Three copper bars need an insulating body that carries them on a motor's shaft at 20,200 rpm, where each pulls outward with 1.95 N. The bars are later heated to fuse wire to them, and soldered.

Datum: the rear face of the lamination pack. The shaft is 2.29 mm. The pack has three keyways, 1 mm wide and reaching radius 2.2, in line with its teeth; timing must hold within about 1°. The bars form a track 6 mm across and 0.5 thick, from 5.1 to 10.8, each centred between two teeth with 0.35 gaps. Each has two tangs in front and one behind, which dive inward at 40° and reach 1 mm past the track. Between the front tangs is a hook for the wire, 1.2 mm wide, which runs forward from the track and, once closed, reaches 1.85 mm past it. Coil ends leave a 4.9 mm passage over the first 1.5 mm. A washer bears on your part at 12.35.

Build rate is 2,000,000 a year.

Heat decides the material: a phenolic doesn't melt when the bars are fused and soldered. It is moulded round the three bars, so their tangs are buried with no further step.

Phenolic is too brittle for a press fit. The bore is therefore 2.32 mm, 0.03 over the shaft, for glue. Three keys, 0.94 wide and 1.2 long, enter the pack's keyways and hold the timing.

Next to the pack the body is a 4.8 mm sleeve that passes inside the coils. It then widens to a 5.9 mm head, 2.4 long, which covers the front tangs. Under the track it is 5 mm across, to back the copper. Behind the track, three lobes of 5.8 mm bury the rear tangs. The lobes stand 1.2 apart, so that the gaps between the bars run out at the rear.

The mould parts at the track's front edge, with 1° of draft on the head, sleeve and lobes. The hooks are still open then and stand out past the head, so at each one the parting steps forward to the hook's rear face; otherwise they would trap the front half.

The model, in FreeCAD:

```python
"""Commutator core. Moulded round the three bars, whose anchors it buries."""

import math
import FreeCAD as App
import Part
from FreeCAD import Vector

LEAD_IN = 0.3
STOP_AT = 4.2
SEAT_AT = 35.3
MAGNET_L = 20
SHAFT_D = 2.3
SHAFT_UNDER = 0.01
REAR_BUSH_L = 3
WASHER_T = 0.3
END_PLAY = 0.3
TEETH, CORE_D, SHEET_T, SHEETS = 3, 17.5, 0.5, 34
KEYWAY_W, KEYWAY_REACH, KEYWAY_R = 1, 2.2, 0.25  # in the bore, under each tooth: they clock the commutator
COMM_D, SEGMENT_T, SEGMENT_GAP = 6, 0.5, 0.35
TRACK_AT, TRACK_L = 27.8, 5.7
HOOK_W, HOOK_L, HOOK_GAP = 1.2, 1.1, 0.5
ANCHOR_L, ANCHOR_SLOPE, ANCHOR_R = 1, 40, 0.4  # tangs that dive into the core and dovetail a bar at both ends
ANCHOR_SLIT, ANCHOR_ROOT_W, ANCHOR_TIP_W, REAR_ANCHOR_W = 0.25, 1.2, 0.5, 2  # two beside the hook, and one behind the track
COMM_DRAFT, COMM_SLEEVE_D, COMM_HEAD_D, COMM_HEAD_L, COMM_GLUE = 1, 4.8, 5.9, 2.4, 0.03
LOBE_D, LOBE_GAP = 5.8, 1.2  # the lobes that bury the rear anchors
COMM_KEY_L, COMM_KEY_PLAY = 1.2, 0.06  # three keys in the lamination pack's keyways hold the timing within 1 degree
OIL_WASHER_T = 0.5
REAR_BOSS_H = 3.7
JOURNAL_D = SHAFT_D - SHAFT_UNDER
COMM_CORE_D = COMM_D - 2 * SEGMENT_T
CORE_L = SHEETS * SHEET_T
CORE_AT = STOP_AT + (MAGNET_L - CORE_L) / 2
COMM_AT = CORE_AT + CORE_L
REAR_BUSH_END = SEAT_AT + REAR_BOSS_H
COMM_END = REAR_BUSH_END - REAR_BUSH_L - END_PLAY / 2 - WASHER_T - OIL_WASHER_T
SLOT_ANGLE = 180 / TEETH
ORIGIN, AXIS = Vector(0, 0, 0), Vector(0, 0, 1)


def polar(r, angle):
    return r * math.cos(math.radians(angle)), r * math.sin(math.radians(angle))


def polygon(points):
    """A flat face from its corner points."""
    return Part.Face(Part.makePolygon(points + points[:1]))


def around(shape, start=0):
    """One copy of a shape per tooth, turned about z."""
    return [shape.rotated(ORIGIN, AXIS, start + i * 360 / TEETH) for i in range(TEETH)]


def rounded_outline(corners):
    """A face in the XZ plane from corners (radius, z, corner radius)."""
    points = [Vector(r, 0, z) for r, z, _ in corners]
    count = len(points)
    bends = []
    for i, corner in enumerate(points):
        radius = corners[i][2]
        if not radius:
            bends.append((corner, None, corner))
            continue
        back = (points[i - 1] - corner).normalize()
        ahead = (points[(i + 1) % count] - corner).normalize()
        half = back.getAngle(ahead) / 2
        trim = radius / math.tan(half)
        middle = corner + (back + ahead).normalize() * (radius / math.sin(half) - radius)
        bends.append((corner + back * trim, middle, corner + ahead * trim))
    edges = []
    for i, (start, middle, end) in enumerate(bends):
        if middle is not None:
            edges.append(Part.Arc(start, middle, end).toShape())
        following = bends[(i + 1) % count][0]
        if (following - end).Length > 1e-6:
            edges.append(Part.LineSegment(end, following).toShape())
    return Part.Face(Part.Wire(edges))


def rotor_sector(gap):
    """The share of one tooth or segment about x, less half a gap on each side."""
    apex = gap / 2 / math.sin(math.radians(SLOT_ANGLE))
    x, y = polar(2 * CORE_D, SLOT_ANGLE)
    return polygon([Vector(apex, 0, 0), Vector(apex + x, -y, 0), Vector(apex + x, y, 0)])


def anchor(way):
    """Bend and tip of the inner and the outer face of an anchor that leaves the track forward (-1) or rearward (1): radius, z, bend radius."""
    edge, faces = TRACK_L * (way > 0), []
    for r, bend in ((COMM_CORE_D / 2, ANCHOR_R), (COMM_D / 2, ANCHOR_R + SEGMENT_T)):
        corner = bend * math.tan(math.radians(ANCHOR_SLOPE / 2))
        faces.append([(r, edge + way * corner, bend),
                      (r - (ANCHOR_L - corner) * math.tan(math.radians(ANCHOR_SLOPE)), edge + way * ANCHOR_L, 0)])
    return faces


def tongue(section, plan):
    """A part of a bar's shell about x, from its section in radius and z, and its outline in y and z."""
    strip = section.rotated(ORIGIN, AXIS, -SLOT_ANGLE).revolve(ORIGIN, AXIS, 2 * SLOT_ANGLE)
    outline = polygon([Vector(0, y, z) for y, z in plan])
    return strip.common(outline.extrude(Vector(2 * COMM_D, 0, 0)))


def make_segment():
    """A third of the brush track, with three anchors. Its hook stands open for the winder, and is then closed and fused on the wire."""
    def bent(faces, edge):
        inner, outer = faces
        return rounded_outline([(COMM_CORE_D / 2, edge, 0), *inner, *outer[::-1], (COMM_D / 2, edge, 0)])

    def rectangle(width, height):
        y, z = width / 2, height / 2
        return [(-y, -z), (y, -z), (y, z), (-y, z)]

    fold, slit = HOOK_GAP / 2, HOOK_W / 2 + ANCHOR_SLIT
    middle, outside = COMM_D / 2 + fold, fold + SEGMENT_T
    closed_hook = rounded_outline([
        (middle - outside, 0, 0), (middle - outside, -HOOK_L - outside, outside),
        (middle + outside, -HOOK_L - outside, outside), (middle + outside, 0, 0),
        (middle + fold, 0, 0), (middle + fold, -HOOK_L - fold, fold),
        (middle - fold, -HOOK_L - fold, fold), (middle - fold, 0, 0)])
    front_plan = [(slit, 0), (slit, -ANCHOR_L), (slit + ANCHOR_TIP_W, -ANCHOR_L), (slit + ANCHOR_ROOT_W, 0)]
    hook = tongue(closed_hook, rectangle(HOOK_W, TRACK_L))
    rear_anchor = tongue(bent(anchor(1), TRACK_L / 2), rectangle(REAR_ANCHOR_W, 4 * TRACK_L))
    front_anchor = tongue(bent(anchor(-1), TRACK_L / 2), front_plan)
    segment = Part.makeCylinder(COMM_D / 2, TRACK_L).cut(Part.makeCylinder(COMM_CORE_D / 2, TRACK_L))
    segment = segment.common(rotor_sector(SEGMENT_GAP).extrude(Vector(0, 0, TRACK_L)))
    segment = segment.fuse([hook, rear_anchor, front_anchor, front_anchor.mirror(ORIGIN, Vector(0, 1, 0))])
    return segment.removeSplitter()


def commutator_blank():
    """The core's outer form, with a tooth along x and z = 0 at the track's front edge. Its sleeve stops on the laminations."""
    lean = math.tan(math.radians(COMM_DRAFT))
    front, end, bore = COMM_AT - TRACK_AT, COMM_END - TRACK_AT, (JOURNAL_D + COMM_GLUE) / 2
    profile = [(bore, front + LEAD_IN / 2), (bore + LEAD_IN / 2, front), (COMM_SLEEVE_D / 2, front),
               (COMM_SLEEVE_D / 2 - lean * (front + COMM_HEAD_L), -COMM_HEAD_L), (COMM_HEAD_D / 2 - lean * COMM_HEAD_L, -COMM_HEAD_L),
               (COMM_HEAD_D / 2, 0), (COMM_CORE_D / 2, 0), (COMM_CORE_D / 2, end), (bore, end)]
    blank = polygon([Vector(r, 0, z) for r, z in profile]).revolve(ORIGIN, AXIS, 360)

    # Lobes over the rear anchors; the gaps between the bars run out between them
    lobe_l = end - TRACK_L
    inset = lean * lobe_l
    base = Vector(0, 0, TRACK_L)
    # Leaning the sector outwards along x drafts both of its sides
    sector = rotor_sector(LOBE_GAP).translated(base)
    lobe = sector.extrude(Vector(inset / math.sin(math.radians(SLOT_ANGLE)), 0, lobe_l))
    lobe = lobe.common(Part.makeCone(LOBE_D / 2, LOBE_D / 2 - inset, lobe_l, base))
    blank = blank.fuse(around(lobe, SLOT_ANGLE))
    blank = blank.cut(Part.makeCylinder(bore, end + 1, ORIGIN)).removeSplitter()

    # Keys, in line with the teeth
    reach, width = KEYWAY_REACH - COMM_KEY_PLAY, KEYWAY_W - COMM_KEY_PLAY
    length = reach - bore - LEAD_IN / 3
    tip = front - COMM_KEY_L
    key = Part.makeBox(length, width, COMM_KEY_L, Vector(reach - length, -width / 2, tip))
    key = key.makeFillet(KEYWAY_R, [e for e in key.Edges if abs(e.CenterOfMass.z - (tip + front) / 2) < 1e-4])
    key = key.makeChamfer(LEAD_IN / 2, [e for e in key.Edges if abs(e.CenterOfMass.z - tip) < 1e-4])
    return blank.fuse(around(key)).removeSplitter()


bar = make_segment()
core = commutator_blank().cut(around(bar, SLOT_ANGLE)).removeSplitter()

result = core
Part.show(result)
```
